- Carries the weight of an upright instrument tube on the clamp collar that it turns in.
- The tube is of 6061 aluminium. It measures 33.9 mm through the collar and steps up to 35 mm, 10 mm above the collar's top face.
- The collar's bore is 34 mm, with a 0.5 mm chamfer that opens it to 35 mm at the top.
- The collar is of 6061 too. A 2 mm slit and, opposite it, a 4 mm slot run outward from the bore through its whole height.
- When the collar is slackened, the tube is turned by hand through ±90° and must not sink.
- Load along the tube: 150 N, jolts included.
- Bars pass on both sides of the collar, 80 mm apart.
- Outdoors; two on each machine, 20 a year.

The tube's own step cannot do this job: it is 35 mm across, just the width of the collar's chamfered mouth, and would drop into it. A ring under the step gives a proper face to rest on.

It is 10 mm high to fill the space. Its 34 mm bore slips over the 33.9 mm seat and leaves a thin gap for adhesive, so ring and tube turn together.

At 40 mm outside, with edges broken by 0.3 mm, about 244 mm² rests on the collar, less its slit and slot. The 150 N then presses with 0.6 MPa, low enough to turn by hand. It is not low enough to prevent scoring, since bare aluminium galls on aluminium even under light loads. So the ring is hard anodised all over, 25 µm thick, before it is bonded on. Half of the coat grows outward: the bore closes by 0.025 mm, which leaves 0.075 mm on the diameter for adhesive. The collar's designer is asked to have the collar hard anodised 25 µm thick too; its bore then still clears the tube by 0.075 mm.

It is turned from 6061 tube, the same alloy as the instrument tube, so the wet joint between them does not corrode.

CAD program (FreeCAD, mm):

```python
"""Post ring."""

import FreeCAD as App
import Part
from FreeCAD import Vector

BLOCK_BORE = 34
POST_RING_H = 10


def sleeve(bore, outside, length, edge=0.3):
    r, big = bore / 2, outside / 2
    return [(r + edge, 0), (big - edge, 0), (big, edge), (big, length - edge), (big - edge, length), (r + edge, length), (r, length - edge), (r, edge)]


POST_RING = sleeve(BLOCK_BORE, 40, POST_RING_H)  # sizes before hard anodising, 0.025 thick
profile = [Vector(x, 0, z) for x, z in POST_RING]

face = Part.Face(Part.makePolygon(profile + profile[:1]))
result = face.revolve(Vector(0, 0, 0), Vector(0, 0, 1), 360)

Part.show(result)
```
